Close an electronics box on a robot's column against coolant mist, to IP65. The box's rim measures 190.5 × 127 mm. Four M4 threads, 11 mm deep, sit in its corners at (±90, ±58) from the middle. There are no others, so the long sides have no screw for 180 mm.

A 3 mm silicone cord lies in a groove in the rim. It stands 0.7 mm proud and pushes back with about 1.5 N for each millimetre of length once it is flat. It must stay squeezed by at least 0.3 mm everywhere.

Inside, the tallest part ends below the rim. The box is opened now and then for service, with ordinary tools. We need 400 a year.

The cord tries to bow the lid between its corner screws, and that sets the thickness. Take half the lid's width as a strip, 63 mm wide and 180 mm long. In 6.35 mm aluminium it bows by 5 × 1.5 × 180⁴ / (384 × 70,000 × 1,344) = 0.22 mm. That leaves about 0.5 mm of squeeze. At 3 mm the full push would bow it by about 2 mm, but the cord stands only 0.7 mm proud and its push fades as the lid lifts. The lid would come to rest with less than 0.2 mm of squeeze, short of the 0.3 mm needed.

With that stiffness a flat plate is enough, with no ribs or folded edge. It is laser-cut from 5052-H32 to the outline of the rim, with 3 mm corners, and drilled with four 4.5 mm holes.

The groove is in the box, so the underside stays plain and needs no milling. M4 × 16 screws reach 9.6 mm into the threads.

The model, in CadQuery:

```python
"""Resolver lid."""

import cadquery as cq

RDC = (190.5, 127, 44.45)
RDC_LID = 6.35
RDC_LID_HOLES = [(x, y) for x in (-90, 90) for y in (-58, 58)]

lid = (
    cq.Workplane("XY")
    .box(RDC[0], RDC[1], RDC_LID, centered=(True, True, False))
    .edges("|Z")
    .fillet(3)
    .faces(">Z")
    .workplane(origin=(0, 0, RDC_LID))
    .pushPoints(RDC_LID_HOLES)
    .hole(4.5)
)

result = lid
```
